A camera cage tilts between two arms of a yoke. A motor drives one side. This part is the other arm, and holds the free-running bearing.

Datum: the tilt axis, x rearward, z along the axis toward the camera.
- Bearing: 16 mm outside, 5 mm wide, with an 8 mm axle from the camera's side. It must seat against a stop and run in line with the motor.
- The yoke's back beam ends in a flat face from x = 135 to 143, 30 mm high, with M3 threads at x = 139, y = ±9.
- A cover is fixed from outside by M3 screws at x = 48 and 100, y = 0.
- Load: about 45 N across the axis in a 3 g jolt.
- Outdoors; low mass matters. One a machine, 40 a year.

The arm is a flat lever, so its outline is laser-cut from 6 mm 6061-T6 plate. Only the bearing's seat needs accuracy, and it is bored on the mill.

The seat is 15.99 mm wide for a light press fit, and 5 mm deep from the camera's side. That leaves a 1 mm lip with a 13.6 mm hole as the stop. The lip touches only the outer ring. The seat is masked when the arm is anodised, to keep its size.

The arm is 26 mm high round the bearing and 27 mm at the beam. A jolt of 45 N makes 45 × 0.139 = 6.3 N m at the screws, or about 13 MPa across their two holes. So a slot of 38 × 14 mm can be cut out between the cover's screws. Those two holes are tapped M3 through the plate; the beam's screws pass through 3.4 mm holes. Their play of 0.2 mm all round lets the bearing swing by 0.2 / 9 × 139 = 3 mm either way, so the holes don't bring it in line with the motor. The beam's screws are therefore tightened last, with the axle in the bearing and the camera cage turning freely on its motor. Friction alone doesn't keep that line: the jolt pushes 6.3 / 0.018 = 350 N sideways at each screw, and a stainless M3 screw, drawn to about 1,500 N, grips with 1,500 × 0.2 = 300 N at best. So the arm as drawn can slip out of line. It must get two 2 mm spring pins at x = 139, y = ±4, drilled through it into the beam once the screws are tight. Each then bears 6.3 / 0.008 = 790 N, of the 1,400 N that such a pin takes in single shear.

CAD program (CadQuery, mm):

```python
"""Idler arm."""

import cadquery as cq

CLEAR = {3: 3.4, 4: 4.5, 5: 5.5, 6.35: 6.6}
YOKE_Y = 135
TRUSS_T = 8
YOKE_ARM_T = 6
YOKE_SCREWS = 9
IDLER_BEARING, BEARING_TIGHT = (8, 16, 5), 0.01  # 688
COVER_SCREWS = (48, 100)

YOKE_END = YOKE_Y + TRUSS_T
IDLER_ARM_R = 13

arm = (
    cq.Workplane("XY")
    .polyline([(-IDLER_ARM_R, -IDLER_ARM_R), (YOKE_END, -13.5), (YOKE_END, 13.5), (-IDLER_ARM_R, IDLER_ARM_R)])
    .close()
    .extrude(YOKE_ARM_T)
    .edges("|Z").edges("<X").fillet(IDLER_ARM_R - 0.5)
    .edges("|Z").edges(">X").fillet(3)
)

arm = (
    arm.faces(">Z").workplane(origin=(0, 0, 0))
    .cboreHole(IDLER_BEARING[1] - 2 * 1.2, IDLER_BEARING[1] - BEARING_TIGHT, IDLER_BEARING[2])
    .pushPoints([(74, 0)])
    .slot2D(38, 14)
    .cutThruAll()
    .pushPoints([(YOKE_END - TRUSS_T / 2, s * YOKE_SCREWS) for s in (-1, 1)])
    .hole(CLEAR[3])
    .pushPoints([(x, 0) for x in COVER_SCREWS])
    .hole(3)
)

result = arm
```
